The nose of a crash-prone camera aircraft needs a side frame on the left. It joins the top and bottom plates, holds one side of the tilting camera and takes knocks from ahead.

Datum: x to the tail, z from the ground, mm.

- It stands between plates at z = 8.5 and z = 36.5, with its inner face 11.2 from the centre line. A side panel lies on its outer face, 15.2 from the centre line.
- M2 screws enter from above at x = −85.5 and −76.5, and from below at x = −90 and −71, all 13.2 from the centre line.
- The panel's M2 screw enters sideways at (−65.5, 18.5).
- A soft damper, set into this part so that it cannot turn, carries the camera's two M2 screws. One is the pivot at (−99.2, 27). The other is 5.2 below it and swings forward from 10 to 40°.
- 1,500 a year; the screws are undone often.

Only 4 mm lies between the inner and outer faces, and M2 threads must run into its edges and be used often. That leaves 1 mm of wall beside each thread, so I choose aluminium 7075-T6 rather than plastic. It is milled from bar, tapped and anodised.

Nearly all of it is one flat profile, cut through. The edge threads are 4.7 mm deep over 5.5 mm pilot holes. The panel's hole is threaded through the full 4 mm.

The damper sits in a six-sided window that takes in the pivot and the whole swing of the lower screw. Being far from round, it keeps the damper from turning. Its corners have a radius of 1.8 mm, which suits an end mill.

The profile runs forward to about x = −114. A 1.4 mm bevel breaks its three leading edges on the outside. Two slots, 3 mm wide, lighten the rear half.

CAD program (CadQuery, mm):

```python
"""Left cheek."""

import math
import cadquery as cq

BOTTOM_Z, BOTTOM_T = 6, 2.5
ARM_T = 6
MIDDLE_T = 2
BAY_H = 20
ARM_Z = BOTTOM_Z + BOTTOM_T
MIDDLE_Z = ARM_Z + ARM_T
BAY_Z = MIDDLE_Z + MIDDLE_T
DECK_Z = BAY_Z + BAY_H
CHEEK_T = 4
CHEEK_CHAMFER = 1.4
CHEEK_OUTLINE = [(-104, ARM_Z), (-114, 17.5), (-108, 31.5), (-90, DECK_Z), (-69, DECK_Z), (-69, 34), (-73, 31.5), (-73, 24), (-61.5, 22), (-61.5, ARM_Z)]
CHEEK_R, WINDOW_R = 1.5, 1.8
CHEEK_WINDOW = [(-105.3, 28.8), (-94, 31.8), (-90, 25), (-94.5, 15), (-103.5, 15), (-109, 19.5)]
CHEEK_SLOTS = [((-86, 20.5), (-78, 25.5)), ((-86.3, 26), (-83.3, 27.3))]
CHEEK_SLOT_W = 3
CHEEK_TOP_X, CHEEK_FOOT_X, CHEEK_THREAD, CHEEK_HOLE = (-85.5, -76.5), (-90, -71), 4.7, 5.5
PANEL_NOSE_SCREW = (-65.5, 18.5)


def outline(points, radius):
    return cq.Workplane("XZ").polyline(points).close().extrude(CHEEK_T).edges("|Y").fillet(radius)


def strip(a, b, width):
    """A band with round ends along a line of points."""
    dx, dz = b[0] - a[0], b[1] - a[1]
    return (
        cq.Workplane("XZ")
        .center((a[0] + b[0]) / 2, (a[1] + b[1]) / 2)
        .slot2D(math.hypot(dx, dz) + width, width, math.degrees(math.atan2(dz, dx)))
        .extrude(CHEEK_T)
    )


def make_left_cheek():
    """y = 0 is the inner face."""
    cheek = outline(CHEEK_OUTLINE, CHEEK_R)
    for a, b in zip(CHEEK_OUTLINE[:3], CHEEK_OUTLINE[1:4]):  # the bevel along the three leading edges
        a, b = (cq.Vector(x, -CHEEK_T, z) for x, z in (a, b))
        way = (b - a).normalized()
        bevel = (
            cq.Workplane(cq.Plane(origin=a - way * 6, xDir=(0, 1, 0), normal=way))
            .polygon(4, 2 * CHEEK_CHAMFER)
            .extrude((b - a).Length + 12)
        )
        cheek = cheek.cut(bevel)

    cheek = cheek.cut(outline(CHEEK_WINDOW, WINDOW_R))
    for a, b in CHEEK_SLOTS:
        cheek = cheek.cut(strip(a, b, CHEEK_SLOT_W))
    cheek = cheek.cut(cq.Workplane("XZ").moveTo(*PANEL_NOSE_SCREW).circle(1).extrude(CHEEK_T))

    for xs, z in ((CHEEK_TOP_X, DECK_Z), (CHEEK_FOOT_X, ARM_Z)):
        for radius, depth in ((1, CHEEK_THREAD), (0.8, CHEEK_HOLE)):  # M2
            holes = (
                cq.Workplane("XY", origin=(0, -CHEEK_T / 2, z))
                .pushPoints([(x, 0) for x in xs])
                .circle(radius)
                .extrude(depth, both=True)
            )
            cheek = cheek.cut(holes)
    return cheek


result = make_left_cheek()
```
